So that software can count the travel of a robot's 65 mm wheel in steps of 12 mm or less, this part interrupts the beam of a fork light barrier with a 5 mm gap, at up to 240 rpm. It pushes by hand onto a 5.4 mm shaft with two flats 3.7 mm apart and 8 mm long, stops on the shaft's shoulder, and must centre in the fork 6.2 mm from that shoulder. The deck's underside is 12.55 mm from the shaft's axis, with a window 19.8 x 7.2 mm over the disc, crossed by one of 8 x 14.4 mm, its length along the shaft, through which the barrier reaches down astride the disc; the height of the beam depends on how the owner mounts the barrier, and 40,000 are needed a year.

A 65 mm wheel rolls 204 mm a turn, so steps of 12 mm or less need at least 18 pulses. Twenty slots give 10.2 mm. The part is moulded in black ABS, which blocks the beam.

The disc is 25 mm across and just passes under the deck, with the window above for running room. It is 2.7 mm thick, which leaves 1.15 mm on each side in the fork. The slots are 1.3 mm wide, with at least 1 mm of material between them, and run from 7.4 to 11 mm radius, so the barrier's height may vary.

An 8.4 mm hub, 4.85 mm long, sets the disc's middle 6.2 mm from the shoulder. In its socket the flats drive with 0.1 mm of play. Two ribs on the round sides, 4 mm long and 0.1 mm tight, hold the disc on, and a taper leads the shaft in to them. The push fit should need about 50 N, still to be tested.

CAD program (CadQuery, mm):

```python
"""Encoder disc. z = 0 is the hub's face, which stops on the shaft's shoulder."""

import cadquery as cq
from math import atan, degrees, radians, tan

DRAFT = 1
RIB_GRIP, RIB_W, SOCKET_PLAY = 0.1, 1, 0.1  # two facing ribs spring the socket oval, which holds a wheel or disc on its shaft
DISC_RIB_L = 4
LEAD_IN = 0.3
DISC_Y = 16.5  # the middle of each encoder disc, and of the cross window over it
CASE_T = 18.6
SHAFT_D, SHAFT_AF, SHAFT_OUT, FLAT_L = 5.4, 3.7, 9, 8  # the TT gear motor's two-flat shaft
DISC_D, DISC_T, DISC_HUB_D = 25, 2.7, 8.4
DISC_SLOTS, DISC_SLOT_W, DISC_SLOT_SPAN = 20, 1.3, (7.4, 11)
MOTOR_Y = 33
LEAN = tan(radians(DRAFT))
TIP_Z = CASE_T / 2 + SHAFT_OUT
SHOULDER_Z = TIP_Z - FLAT_L
DISC_HUB_H = MOTOR_Y - SHOULDER_Z - DISC_Y - DISC_T / 2


def level(z):
    return cq.Workplane("XY", origin=(0, 0, z))


def two_flats(d, across, plane):
    """A circle with two flats that face along Y."""
    r, y = d / 2, across / 2
    x = (r**2 - y**2) ** 0.5
    return (
        plane.moveTo(-x, -y)
        .lineTo(x, -y)
        .threePointArc((r, 0), (x, y))
        .lineTo(-x, y)
        .threePointArc((-r, 0), (-x, -y))
        .close()
    )


def shaft_socket(mouth, end, rib_length):
    """The push fit on the TT motor's 5.4 two-flat shaft: the flats drive, two ribs on the round sides hold, and a taper leads in to them."""
    d, across, lead = SHAFT_D + SOCKET_PLAY, SHAFT_AF + SOCKET_PLAY, end - mouth - rib_length
    ribs = level(end).rect(d + RIB_W, RIB_W).extrude(-rib_length)
    shaft = two_flats(SHAFT_D - RIB_GRIP, SHAFT_AF, level(mouth)).extrude(end - mouth)
    lead_in = two_flats(d + LEAD_IN, across + LEAD_IN, level(mouth)).extrude(
        lead, taper=degrees(atan((LEAD_IN + SOCKET_PLAY) / 2 / lead))
    )
    return two_flats(d, across, level(mouth)).extrude(end - mouth).cut(ribs).union(shaft).union(lead_in)


top, (inner, outer) = DISC_HUB_H + DISC_T, DISC_SLOT_SPAN
disc = (
    cq.Workplane("XZ")
    .polyline([
        (0, 0),
        (DISC_HUB_D / 2, 0),
        (DISC_HUB_D / 2 + DISC_HUB_H * LEAN, DISC_HUB_H),
        (DISC_D / 2 - DISC_T * LEAN, DISC_HUB_H),
        (DISC_D / 2, top),
        (0, top),
    ])
    .close()
    .revolve(360, (0, 0), (0, 1))
    .edges("%CIRCLE")
    .edges(cq.selectors.RadiusNthSelector(1))
    .fillet(DISC_T / 4)
)
slots = (
    level(DISC_HUB_H)
    .polarArray((inner + outer) / 2, 0, 360, DISC_SLOTS)
    .rect(outer - inner, DISC_SLOT_W)
    .extrude(DISC_T)
)

result = disc.cut(slots).cut(shaft_socket(0, top, DISC_RIB_L))
```
